This is the first link of a SCARA robot, from shoulder to elbow. Datum: the shoulder axis at the top face of the base.

- **Shoulder:** a Ø110 gear ring, up to 17 mm high, centres the link. Above it a flange ends at 35 mm, with eight M6 threads on Ø90, screwed from above.
- **Elbow, 315 mm away:** a Ø90 gear ring stands on a face 22 mm up. Twelve M3 screws on Ø84 come from above. The gear's diaphragm, inside Ø78, must stay free. An O-ring, 75 x 1.5, lies under it and keeps the grease in. A cover ring with a Ø98 spigot, 3.2 mm deep, presses in over it.
- **Above:** the outer arm sweeps at 52 mm. A Ø20 buffer hangs from it down to 36 mm, 136 mm from the elbow, and must meet the link's flank just past 150° to either side.
- **Stop:** a screw head, Ø13, 2 to 10 mm high and 90 mm behind the axis, must catch the link just past 132° to either side.

Bending near the shoulder is 87 N·m, torque 98 N·m. Keep it light. We build 500 a year in a dry workshop.

Lightness calls for a hollow link, and 500 a year justifies a permanent mould. I cast it in A356 by gravity, open below, so that a steel core draws straight out.

The plan is two rounds, R60.5 and R54.5, joined by tangents. The link is 41 mm high and starts 6 mm above the base. Six pockets between staggered 5 mm ribs leave walls 6 mm thick at the open edge and a 7 mm roof. That section has a modulus of about 7,100 mm³, so 87 N·m gives 12 MPa.

Both gear seats are milled: Ø110 and 29 mm deep from below, Ø90 from above. A recess 1.15 mm deep frees the elbow gear's diaphragm and squeezes its O-ring by 0.35 mm. The eight M6 heads are sunk into the 12 mm of metal over the shoulder.

The wall is left thick on both flanks where the stop screw strikes. The elbow's buffer meets the flank at 151°, just under the roof. Outer walls have 1.5° of draft, pockets 2°.

The model, in CadQuery:

```python
"""Inner arm. Its underside is z = 0, 6 above the base's top face, and the elbow lies toward -x.
ARM_Z, SEAT_Z and OUTPUT_Z are measured from the base's foot, 202 below that face."""

import math
import cadquery as cq

PITCH = {3: 0.5, 4: 0.7, 5: 0.8, 6: 1, 8: 1.25}  # ISO 261 coarse threads
CLEAR = {3: 3.4, 4: 4.5, 5: 5.5, 6: 6.6, 8: 9}  # ISO 273 medium clearance holes
COUNTERBORE = {3: (6, 3.5), 4: (7.5, 4.5), 6: (11, 6.5)}
LEAD_IN = 0.5  # chamfer at the mouths of the seats
CAST_FILLET = 3


def polar(r, angle, centre=(0, 0)):
    return centre[0] + r * math.cos(math.radians(angle)), centre[1] + r * math.sin(math.radians(angle))


def slope(degrees):
    return math.tan(math.radians(degrees))


UPPER_ARM = 315
ARM_Z, ARM_H = 208, 41
ELBOW = (-UPPER_ARM, 0)  # seen from the shoulder
SHOULDER_GEAR_OUTER, SHOULDER_GEAR_LENGTH = 110, 37  # size 25 hat type
ELBOW_GEAR_OUTER, ELBOW_GEAR_OUTER_CIRCLE = 90, 84  # size 20 hat type
GEAR_DECK = 15.5  # from the motor's flange to the circular spline
CORD = 1.5
GROOVE_H = 1.15
ELBOW_HAT_SEAL = 75
HAT_RELIEF = 2 * CORD + 0.2  # a hat is clamped at its rim only; the recess that lets it flex is this much wider than the bore of its O-ring
SEAT_Z = 166.5
OUTPUT_H = 18
OUTPUT_Z = SEAT_Z + GEAR_DECK + SHOULDER_GEAR_LENGTH
ARM_SHOULDER_R, ARM_ELBOW_R, ARM_DRAFT = 60.5, 54.5, 1.5
ARM_TOP_SHOULDER_R, ARM_TOP_ELBOW_R, ARM_BEVELS = 54, 52.5, (27.5, 12)  # the top's bevel leans in further at the shoulder than at the elbow
STRIKERS, STRIKER = [(-46, -54), (-46, 54)], (50, 20)  # the wall is thick where it meets the stop screw
ARM_SCREW_CIRCLE = 90
ARM_WALL, ARM_RIB, ARM_ROOF, ARM_RIBS = 6, 5, 7, ((-118, 1), (-196, 1), (-132, -1), (-210, -1))
ARM_POCKET = OUTPUT_Z + OUTPUT_H - ARM_Z
ARM_GEAR_Z, ARM_RELIEF_D, ARM_RELIEF_H = 16, 66, 8
RING_SEAT = 98
RING_SEAT_H = 3.5
ARM_GEAR_TAP, ARM_GEAR_TAP_DEPTH = 3, 9.5
POST_DRAFT = 2


def seat(d, mouth, floor, at=(0, 0)):
    """A bore from the level of its mouth to that of its floor, with a lead-in."""
    way = math.copysign(1, floor - mouth)
    lead_in = cq.Solid.makeCone(d / 2 + LEAD_IN, d / 2, LEAD_IN, cq.Vector(*at, mouth), cq.Vector(0, 0, way))
    return cq.Workplane("XY", origin=(*at, mouth)).circle(d / 2).extrude(floor - mouth).union(cq.Workplane(obj=lead_in))


def pear(z, x0, r0, x1, r1):
    """Two circles on the x axis and their tangents, at height z."""
    angle = math.degrees(math.acos((r0 - r1) / (x1 - x0)))
    return (
        cq.Workplane("XY", origin=(0, 0, z))
        .moveTo(*polar(r0, angle, (x0, 0)))
        .threePointArc((x0 - r0, 0), polar(r0, -angle, (x0, 0)))
        .lineTo(*polar(r1, -angle, (x1, 0)))
        .threePointArc((x1 + r1, 0), polar(r1, angle, (x1, 0)))
        .close()
        .val()
    )


def arm_outline(z, inset):
    return pear(z, -UPPER_ARM, ARM_ELBOW_R - inset, 0, ARM_SHOULDER_R - inset)


def arm_skin():
    walls = cq.Solid.makeLoft([arm_outline(z, z * slope(ARM_DRAFT)) for z in (0, ARM_H + 1)], True)
    at_shoulder, at_elbow = (slope(angle) for angle in ARM_BEVELS)
    bevel = cq.Solid.makeLoft(
        [
            pear(ARM_H - drop, -UPPER_ARM, ARM_TOP_ELBOW_R + drop * at_elbow, 0, ARM_TOP_SHOULDER_R + drop * at_shoulder)
            for drop in (ARM_H + 1, 0)
        ],
        True,
    )
    return cq.Workplane(obj=walls).intersect(cq.Workplane(obj=bevel))


def arm_pockets():
    """Six pockets between staggered ribs, and a relief under the elbow."""
    striker_flat = STRIKER[0] - STRIKER[1]
    striker_tangent_x = STRIKERS[0][0] - striker_flat / 2
    plan = (
        cq.Sketch()
        .face(arm_outline(0, ARM_WALL))
        .circle(ARM_SHOULDER_R, mode="s")
        .push([ELBOW])
        .circle(ARM_ELBOW_R - 2, mode="s")
        .reset()
        .push(STRIKERS)
        .slot(striker_flat, STRIKER[1], mode="s")
        .reset()
        .rect(3 * UPPER_ARM, ARM_RIB, mode="s")
        .push([(x, side * ARM_SHOULDER_R / 2) for x, side in ARM_RIBS])
        .rect(ARM_RIB, ARM_SHOULDER_R, mode="s")
        .reset()
        .vertices()
        .filter(lambda vertex: abs(vertex.Center().x - striker_tangent_x) > 0.1)
        .fillet(6)
        .reset()
    )
    relief = cq.Solid.makeCone(ARM_RELIEF_D / 2, ARM_RELIEF_D / 2 - 1, ARM_RELIEF_H, cq.Vector(*ELBOW, 0))
    return (
        cq.Workplane("XY")
        .placeSketch(plan)
        .extrude(ARM_H - ARM_ROOF, taper=POST_DRAFT)
        .union(cq.Workplane(obj=relief))
        .edges()
        .filter(lambda edge: edge.BoundingBox().zmin > 1)
        .fillet(CAST_FILLET)
    )


hat_relief = (
    cq.Workplane("XY", origin=(*ELBOW, ARM_GEAR_Z - GROOVE_H))
    .circle((ELBOW_HAT_SEAL + HAT_RELIEF) / 2)
    .extrude(GROOVE_H)
)

arm = (
    arm_skin()
    .cut(arm_pockets())
    .cut(seat(SHOULDER_GEAR_OUTER, 0, ARM_POCKET))
    .cut(seat(RING_SEAT, ARM_H, ARM_H - RING_SEAT_H, ELBOW))
    .cut(seat(ELBOW_GEAR_OUTER, ARM_H - RING_SEAT_H, ARM_GEAR_Z, ELBOW))
    .cut(hat_relief)
)

# screws into the shoulder's output
arm = (
    arm.copyWorkplane(cq.Workplane("XY", origin=(0, 0, ARM_H)))
    .polarArray(ARM_SCREW_CIRCLE / 2, 0, 360, 8)
    .cboreHole(CLEAR[6], *COUNTERBORE[6], depth=ARM_H - ARM_POCKET)
)

# blind taps for the elbow's gear, each with its core drilled deeper than the thread
arm = (
    arm.copyWorkplane(cq.Workplane("XY", origin=(*ELBOW, ARM_GEAR_Z)))
    .polarArray(ELBOW_GEAR_OUTER_CIRCLE / 2, -7.5, 360, 12)
    .cboreHole(
        ARM_GEAR_TAP - PITCH[ARM_GEAR_TAP],
        ARM_GEAR_TAP,
        ARM_GEAR_TAP_DEPTH,
        depth=ARM_GEAR_TAP_DEPTH + 2.5 * PITCH[ARM_GEAR_TAP],
    )
)

result = arm
```
